A robot carries a hand-held 3D scanner, gripped between two identical jaws. Please design the jaw; at two per robot we need 6,000 a year.

Datum: tool flange face x=0, flange axis z=0. A bracket 60 mm wide stands on the flange, and the jaws lie against its sides. It is solid to x=28, then has only a roof from z=19 to 30, which reaches x=72 on one side and slants back to x=28 on the other. Two M4 screws cross the roof at (39, 24.5) and (48, 24.5). Further screws may cross beside the scanner, whose body fills z=±18 up to x=134 and then narrows to a 31 mm round handle.

Each jaw carries a rubber pad, 80 x 24 x 6 mm, from x=52 to 132, centred on z=0. Squeezed onto the scanner, it pushes back with roughly 900 N. The jaw is part of a 3 kg payload. Indoor use.

The bracket's sides are flat and the pad does the gripping, so the jaw is a flat plate: 147 x 58 mm, laser-cut from 5 mm 5052-H32. It weighs about 114 g.

Two screws at the bracket alone would let the front of the jaw spring open. So two more cross ahead of the roof, one under the body at (115, −21.5) and one above the handle at (158, 21.5). The pad then lies between supports about 93 mm apart. With 900 N taken at its middle, the bending moment is about 21,000 N mm on 58 x 5² / 6 = 242 mm³, or 87 MPa. The alloy yields at about twice that.

The lower screw passes the scanner's body with 1.5 mm to spare. The plate starts at x=19, so it overlaps the bracket's solid part by 9 mm and sits flat. The holes are 4.5 mm and the corners are rounded to 5 mm.

The part in build123d (millimetres):

```python
"""Clamp plate. Here x counts from 100 mm behind the tool flange's face, so x=119 is x=19 from the flange; z=0 is the flange's axis.
The plate is drawn from y=0 to y=5, not at its place beside the bracket."""

import math
from typing import NamedTuple
from build123d import *

CENTRE = (0, 0)
DRILL_POINT = 140
PITCH = {3: 0.5, 4: 0.7, 5: 0.8, 6: 1, 8: 1.25, 10: 1.5, 16: 2}
CLEARANCE = {3: 3.4, 4: 4.5, 5: 5.5, 6: 6.6, 8: 9, 10: 11, 16: 18}
COUNTERBORE = {3: 6.5, 4: 8, 5: 10, 6: 11, 8: 14.5, 10: 17.5, 16: 33}
WASHER = {6: (11, 1.6), 10: (18, 2)}  # outside and thickness of the hardened captive washers, ISO 10644 small series
SIDES = {"+Z": Plane.XY, "-Z": Plane((0, 0, 0), (1, 0, 0), (0, 0, -1)),
         "-Y": Plane.XZ, "+Y": Plane((0, 0, 0), (1, 0, 0), (0, 1, 0)),
         "+X": Plane.YZ, "-X": Plane((0, 0, 0), (0, 1, 0), (-1, 0, 0))}
STANDING = (Align.CENTER, Align.CENTER, Align.MIN)


def way(side):
    return 1 if side[0] == "+" else -1


def spot(side, point, level):
    """A point in space from its level along the side's axis and its other two coordinates, in the order x, y, z."""
    a, b = point
    return Vector({"X": (level, a, b), "Y": (a, level, b), "Z": (a, b, level)}[side[-1]])


def on(side, point, level, turn=0):
    """The place of a part whose own z looks toward that side."""
    return Pos(spot(side, point, level)) * SIDES[side].location * Rot(0, 0, turn)


def frame(a0, a1, b0, b1, radius):
    """The corners of a rounded rectangle."""
    return [(a0, b0, radius), (a1, b0, radius), (a1, b1, radius), (a0, b1, radius)]


def bends(corners, inset=0):
    """Start, middle, end and signed radius of each corner (a, b, radius) of an outline that runs anticlockwise."""
    points, found = [Vector(a, b) for a, b, _ in corners], []
    for k, (_, _, radius) in enumerate(corners):
        into = (points[k] - points[k - 1]).normalized()
        out = (points[(k + 1) % len(points)] - points[k]).normalized()
        turn = math.atan2(into.cross(out).Z, into.dot(out))
        hand = math.copysign(1, turn)
        inward = Vector(-into.Y - out.Y, into.X + out.X).normalized()
        corner = points[k] + inward * (inset / math.cos(turn / 2))
        radius = max(radius - hand * inset, min(radius, 2))
        leg, sag = radius * math.tan(abs(turn) / 2), radius * (1 / math.cos(turn / 2) - 1)
        found.append((*((p.X, p.Y) for p in (corner - into * leg, corner + inward * (hand * sag), corner + out * leg)),
                      hand * radius))
    return found


def outline(side, corners, level, inset=0):
    """The face inside an outline of straights and arcs."""
    arcs = [[spot(side, p, level) for p in bend[:3]] for bend in bends(corners, inset)]
    edges = []
    for before, arc in zip(arcs[-1:] + arcs, arcs):
        edges.append(Edge.make_line(before[2], arc[0]))
        if (arc[2] - arc[0]).length > 1e-6:
            edges.append(Edge.make_three_point_arc(*arc))
    return Face(Wire(edges))


def turned(side, profile, centre=CENTRE):
    """A profile of (radius, level) or (radius, level, fillet) revolved about the side's axis."""
    axis = spot(side, CENTRE, 1)
    across = spot(side, (1, 0), 0)
    plane = Plane(spot(side, centre, 0), across, across.cross(axis))
    with BuildPart() as part:
        revolve(plane * outline("Z", [(*p, 0)[:3] for p in profile], 0), Axis(plane.origin, axis))
    return part.part


class Holes(NamedTuple):
    """Holes whose full diameter runs from top to floor. kind: drill, flat (counterbore, spot face), cone, ream, jig ream or tap."""
    name: str
    side: str
    points: list
    d: float
    top: float
    floor: float
    kind: str = "drill"
    fine: float = 0  # the pitch, if not the coarse one

    @property
    def pitch(self):
        return self.fine or PITCH[self.d]

    @property
    def pilot(self):
        """The drill's diameter, and how far past the floor its full diameter goes."""
        if self.kind == "tap":
            return round(self.d - self.pitch, 2), 3 * self.pitch
        return (self.d - 0.3, int(self.kind == "ream")) if "ream" in self.kind else (self.d, 0)

    @property
    def point(self):
        return 0 if self.kind == "flat" else self.pilot[0] / 2 / math.tan(math.radians(DRILL_POINT / 2))

    def solids(self):
        (drill, past), down = self.pilot, -way(self.side)
        profile = [(0, self.top), (self.d / 2, self.top), (self.d / 2, self.floor)]
        if past:
            profile += [(drill / 2, self.floor), (drill / 2, self.floor + down * past)]
        profile.append((0, self.floor + down * (past + self.point)))
        hole = turned(self.side, [*profile[:2], (0, self.floor)] if self.kind == "cone" else profile)
        return [Pos(spot(self.side, p, 0)) * hole for p in self.points]


class Screws(NamedTuple):
    """Socket screws whose heads look toward side and bear at seat; their thread starts at face."""
    name: str
    size: int
    length: int
    side: str
    points: list
    seat: float
    face: float
    kind: str = "Screw"  # or Washer screw, or Countersunk screw

    @property
    def piece(self):
        return f"{self.kind} M{self.size}x{self.length}"

    @property
    def washer(self):
        return WASHER[self.size] if self.kind == "Washer screw" else (0, 0)

    @property
    def tip(self):
        return self.seat - way(self.side) * (self.length - self.washer[1])

    def tapped(self, floor=None):
        floor = self.tip - way(self.side) * 2.5 * PITCH[self.size] if floor is None else floor
        return Holes(f"{self.name} threads", self.side, self.points, self.size, self.face, floor, "tap")

    def cleared(self, top=None):
        top = self.seat if top is None else top
        return Holes(f"{self.name} screw holes", self.side, self.points, CLEARANCE[self.size], top,
                     self.face - way(self.side) * 0.5)

    def cleared_from_behind(self):
        side = "+-"[way(self.side) > 0] + self.side[1]
        return Holes(f"{self.name} screw holes", side, self.points, CLEARANCE[self.size], self.face,
                     self.seat + way(self.side) * 0.5)

    def sunk(self, top):
        d = max(COUNTERBORE[self.size], self.washer[0] + 1)
        return Holes(f"{self.name} counterbores", self.side, self.points, d, top, self.seat, "flat")

    def faced(self, d):
        return Holes(f"{self.name} pads", self.side, self.points, d, self.face + 4 * way(self.side), self.face, "flat")

    def places(self):
        return [on(self.side, p, self.seat) for p in self.points]


def machine(cuts):
    """Takes the features out of the part that is being built, one after the other."""
    for cut in cuts:
        add(cut.solids(), mode=Mode.SUBTRACT, clean=False)


class Sheet(NamedTuple):
    """A flat piece that lies on level and is thickness high toward side."""
    side: str
    corners: list
    level: float
    thickness: float
    holes: list = []  # (point, diameter)
    windows: list = []
    drilled: list = []


def holes_for(*groups):
    return [(p, CLEARANCE[group.size]) for group in groups for p in group.points]


CLAMP_HALF = 30
CLAMP_THICK = 5
TIE_SCREWS = Screws("tie", 4, 80, "+Y", [(139, 24.5), (148, 24.5), (215, -21.5), (258, 21.5)], CLAMP_HALF + CLAMP_THICK,
                    -CLAMP_HALF - CLAMP_THICK)
CLAMP_PLATE = Sheet("+Y", frame(119, 266, -28, 30, 5), 0, CLAMP_THICK, holes_for(TIE_SCREWS))
sheet = CLAMP_PLATE

up = spot(sheet.side, CENTRE, way(sheet.side))
with BuildPart() as piece:
    extrude(outline(sheet.side, sheet.corners, sheet.level), amount=sheet.thickness, dir=up)
    for window in sheet.windows:
        extrude(outline(sheet.side, window, sheet.level), amount=sheet.thickness, dir=up, mode=Mode.SUBTRACT)
    for point, diameter in sheet.holes:
        with Locations(on(sheet.side, point, sheet.level)):
            Cylinder(diameter / 2, sheet.thickness, align=STANDING, mode=Mode.SUBTRACT)
    machine(sheet.drilled)

result = piece.part
```
